Three status lamps shine through the wall of a robot tool by way of light pipes. This part frames them and closes the wall there.
- The pipes stand in a row, 8 mm apart, 10 mm above the lower edge of the wall. Their heads are 3.5 mm across.
- The wall is flat over a width of 28.5 mm, centred on the middle pipe. A recess 0.5 mm deep will be cut to suit the panel, and the heads end flush with its floor.
- Oil mist and dripping coolant must not get in past the pipes.
- Nothing may stand proud of the wall, where it would be knocked off.
- Each lamp has to read as a separate point.
- Quantity: 400 a year.

Sealing and framing need only a thin film, so the panel is cut from dark grey self-adhesive polyester, 0.3 mm thick. In its 0.5 mm recess it lies 0.2 mm below the wall, safe from knocks.

- Three windows of 2.3 mm sit over heads of 3.5 mm. That leaves a ring 0.6 mm wide on each head for the adhesive, which closes the gap round the pipe. The dark film between the windows keeps the lamps apart.
- The panel is 26 mm wide, which leaves 1.25 mm of flat wall at each side for the recess and its edge.
- It is 15 mm tall, with the windows centred 4 mm above its lower edge.
- The corners have a 4.5 mm radius, since a square corner of film lifts first, and a cutter can follow that radius in the recess.

The model, in CadQuery:

```python
"""Lamp panel. Bonded to the recess and to the heads of the light pipes, which it seals.

The origin is the middle of its back, with y up the wall; PANEL_Z and LAMP_Z count from the wall's lower edge.
"""

import cadquery as cq

PANEL_W, PANEL_H, PANEL_R, PANEL_Z = 26, 15, 4.5, 13.5
FILM_T = 0.3
LAMP_PITCH, LAMP_Z, LAMP_D = 8, 10, 2.3
LAMPS = [(i * LAMP_PITCH, LAMP_Z - PANEL_Z) for i in (-1, 0, 1)]

panel = (
    cq.Workplane("XY")
    .rect(PANEL_W, PANEL_H)
    .extrude(FILM_T)
    .edges("|Z")
    .fillet(PANEL_R)
)
lamps = cq.Workplane("XY").pushPoints(LAMPS).circle(LAMP_D / 2).extrude(FILM_T)

result = panel.cut(lamps)
```
